A toy robot's wheel axle needs a disc that turns with it and lets the driving gear slip at about 0.05 N m. The gear is loose on the axle, and a spring pushes it towards the disc with 6.3 N, rising to 7.6 N when it is lifted by 0.5 mm.

Take as datum the plane where the axle steps from 3.0 down to 2.5 mm; the step itself is a 45° cone, from 0.03 to 0.28 mm beyond it on the thin side. The disc goes on the thin side, which is knurled. The gear's face should rest 0.05 mm from the datum, on the thick side. It has six grooves at 4.8 mm radius: 2.0 mm long and 1.2 mm wide at the floor, 0.6 mm deep, with 45° flanks.

On the disc's side the housing is 17.4 mm across for 1.8 mm, then narrows to a well of 5.8 mm that ends at 4.6 mm. It is greased. 200,000 a year, two in each robot.

Six dogs with 45° flanks fit the gear's grooves. With greased friction of 0.15 the slip torque is 7.6 N × 4.8 mm × 1.35 = 49 N mm, which is what is asked.

Each dog is 1.4 mm wide at its tip, 0.2 mm more than the groove's floor, so it bears on its flanks and stops 0.1 mm short of the floor. The torque then depends on the slopes, their friction and the spring, not on how deep the moulding came out.

The plate is 12.8 mm across, just enough to carry the dogs' roots, and 1.4 mm thick, which leaves 0.4 mm to the housing. A 5 mm hub uses the narrow well and makes the disc 4.5 mm long, of which 3.9 mm between the bore's chamfers grips the axle. At slip the knurl has to hold 49 / 1.25 = 39 N, so length is worth having. The bore is 0.04 mm tight, and its chamfer stops on the axle's step. Injection-moulded acetal gives the dogs their shape and, greased, lets them slide without galling.

The model, in FreeCAD:

```python
"""Clutch disc."""

import math
import FreeCAD as App
import Part
from FreeCAD import Vector

LEAD_IN = 0.3
TIGHT = 0.04  # on the diameter of the press fit on the knurled axle
AXLE_D = 2.5
CLUTCH_R = 6.4
CLUTCH_T = 1.4
CLUTCH_HUB = (5, 4.5)
CLUTCH_GAP = 0.05
DOGS = 6
DOG_AT = 4.8
DOG_LONG = 1.8
DOG_W = 1.4
DOG_HIGH = 0.5
DOG_FLANK = 45


def cone(d, z0, z1, draft):
    """A round boss or hole, d across at z0, that widens by its draft toward z1."""
    long = abs(z1 - z0)
    far = d / 2 + long * math.tan(math.radians(draft))
    return Part.makeCone(d / 2, far, long, Vector(0, 0, z0), Vector(0, 0, z1 - z0))


def lead_in(d, mouth, toward, size=LEAD_IN):
    """The chamfer at the mouth of a hole that runs toward that height."""
    way = math.copysign(1, toward - mouth)
    return cone(d - 0.4, mouth + way * (size + 0.2), mouth - way * 0.05, 45)


def through_hole(d, long):
    """The bore of a hub, chamfered at both ends."""
    bore = Part.makeCylinder(d / 2, long)
    return bore.multiFuse([lead_in(d, 0, long), lead_in(d, long, 0)])


def dogs(long, wide, tip, root):
    grow = (root - tip) * math.tan(math.radians(90 - DOG_FLANK))
    x0, x1, y = DOG_AT - long / 2, DOG_AT + long / 2, wide / 2
    # a wedge tapers along its y, which is then turned up to z
    dog = Part.makeWedge(x0, tip, -y, -y - grow, x0 - grow,
                         x1, root, y, y + grow, x1 + grow)
    dog.rotate(Vector(0, 0, 0), Vector(1, 0, 0), 90)
    return [dog.rotated(Vector(0, 0, 0), Vector(0, 0, 1), 360 * k / DOGS) for k in range(DOGS)]


hub, long = CLUTCH_HUB
disc = cone(2 * CLUTCH_R, 0, CLUTCH_T, -1)
disc = disc.multiFuse([cone(hub, long, CLUTCH_T, 1)] + dogs(DOG_LONG, DOG_W, -CLUTCH_GAP - DOG_HIGH, 0))
disc = disc.cut(through_hole(AXLE_D - TIGHT, long))

result = disc.removeSplitter()
Part.show(result)
```
